Two of these posts hold the upper and lower plates of a small drone 24 mm apart at the tail. At each end an M2 screw comes through the plate and reaches 4 mm into the post from below and 3.5 mm from above. A plastic sleeve, 6.3 mm outside and at least 1 mm thick apart from local cuts, is pushed over the post and carries the battery plug. Unplugging pulls with up to 30 N, shared by the two posts, about 16 mm above the lower plate. They live outdoors in dry weather, and 600 are needed a year.

I turn the post from 6061-T6 bar, 3.5 mm in diameter and 24 mm long, faced at both ends because its length sets the gap between the plates. That diameter leaves 0.75 mm of wall round an M2 thread, and room for a sleeve thicker than the 1 mm asked.

The threads are 5 mm deep, so neither screw bottoms before it clamps. The plug pulls between them, where the post is solid. With 15 N on each post, 16 mm up a 24 mm span, the moment is 15 × 16 × 8/24 = 80 N mm. The solid section has a modulus of 4.2 mm³, so the stress is about 19 MPa, and the softer, common alloy is ample. Chamfers of 0.2 mm at the ends help the sleeve to start.

The model, in FreeCAD:

```python
"""Standoff."""

import FreeCAD as App
import Part
from FreeCAD import Vector

M2 = 2.0
POST_H, POST_D, POST_THREAD = 24.0, 3.5, 5.0

post = Part.makeCylinder(POST_D / 2, POST_H)
post = post.makeChamfer(0.2, [e for e in post.Edges if isinstance(e.Curve, Part.Circle)])
post = post.cut(Part.makeCylinder(M2 / 2, POST_THREAD))
post = post.cut(Part.makeCylinder(M2 / 2, POST_THREAD, Vector(0, 0, POST_H - POST_THREAD)))

result = post
Part.show(result)
```
